This is the tilting arm of a hand-worked toy crane. It carries an electromagnet at its tip, and a child tilts it by its rear end.

Origin at the pivot, x toward the tip, z up.
- It turns on a 2 mm pin between two plates 3.0 mm apart. A spring washer 10 mm across and 0.5 mm high fills the rest of that gap, pressing with 7.8 N.
- The magnet hangs from two wire eyes. Each is 0.8 mm thick and sits under a pointed 2.3 x 7 mm tapping screw, at x = 78.25 and 83.75, z = -10.5.
- Two 1.5 mm leads run along one side. Straps 2 mm wide hold them at x = 13.5 and x = 81, at z = 0, and mustn't slide.

Magnet and load weigh 10 g together. Friction and weight ask for up to 29 N mm at the pivot, and a light finger must manage that. It ships in a carton that takes 140 mm. Yearly need: 20,000.

The gap less the washer leaves 2.5 mm, so the boom is a 2.5 mm plywood sheet, cut by laser. Its flat sides are the friction faces.

At 0.1 N of load, bending hardly counts. The arm is 12 mm high so that it survives handling and the post, and so that the whole washer lies over wood.

The tail reaches 32.5 mm behind the pivot and widens to 16 mm as a finger grip. At its middle, 29 / 26 = 1.1 N turns the boom. The whole arm is 120 mm long and fits the carton.

A lug drops 9 mm below the tip to take the two screws, which cut their thread in 1.8 mm holes. At 7 mm the screws are too long: 7 - 0.8 - 2.5 = 3.7 mm of each, with its point, stands out of the far side, where it can prick a child. So the screws' designer is asked for 2.3 x 4 mm screws with flat ends. Of these, 4 - 0.8 - 2.5 = 0.7 mm stands out, without a point, and their thread still grips the sheet's full thickness. The holes go right through and suit them. Each strap has a pair of 2.5 mm square windows with a 3 mm web between, so it can't slide. The wood left above and below them is 4.75 mm high at the inner pair.

The pivot hole is 2.4 mm and needs no bush at this load.

The part in CadQuery (millimetres):

```python
"""Boom, drawn flat from its pivot: y here is the brief's z, and the sheet's thickness lies along z."""

import cadquery as cq

PLY = 2.5  # the sheet's thickness, set to what each batch measures
PILOT = 1.8  # holes in which the screws cut their thread
WINDOW, WINDOW_WEB = 2.5, 3  # a pair of windows for each tie
BOOM_H, BOOM_TIP = 12, 87.5
TAIL_END, TAIL_L, TAIL_H, TAIL_CORNER = -32.5, 13, 16, 4
LUG_W, LUG_DROP, LUG_CORNER, TIP_CORNER = 13, 9, 4, 2
LUG_X = BOOM_TIP - LUG_W / 2
BOOM_TIE_X = (13.5, LUG_X)
TERMINAL_PITCH, TERMINAL_Z = 5.5, -10.5
PIN_HOLE = 2.4


def about_x(half):
    """A whole outline from its +y half."""
    return half + [(x, -y) for x, y in reversed(half)]


def pair(x, y, pitch):
    return [(x - pitch / 2, y), (x + pitch / 2, y)]


top, neck = BOOM_H / 2, (TAIL_H - BOOM_H) / 2
low, root = -top - LUG_DROP, TAIL_END + TAIL_L
tail = about_x([(root, top), (root - neck, TAIL_H / 2), (TAIL_END + TAIL_CORNER, TAIL_H / 2), (TAIL_END, TAIL_H / 2 - TAIL_CORNER)])
tip = [(BOOM_TIP - LUG_W, -top), (BOOM_TIP - LUG_W, low + LUG_CORNER), (BOOM_TIP - LUG_W + LUG_CORNER, low),
       (BOOM_TIP - LUG_CORNER, low), (BOOM_TIP, low + LUG_CORNER), (BOOM_TIP, top - TIP_CORNER), (BOOM_TIP - TIP_CORNER, top)]
windows = [p for x in BOOM_TIE_X for p in pair(x, 0, WINDOW + WINDOW_WEB)]

result = (
    cq.Workplane("XY")
    .polyline(tail + tip).close()
    .pushPoints([(0, 0)]).circle(PIN_HOLE / 2)
    .pushPoints(windows).rect(WINDOW, WINDOW)
    .pushPoints(pair(LUG_X, TERMINAL_Z, TERMINAL_PITCH)).circle(PILOT / 2)
    .extrude(PLY / 2, both=True)
)
```
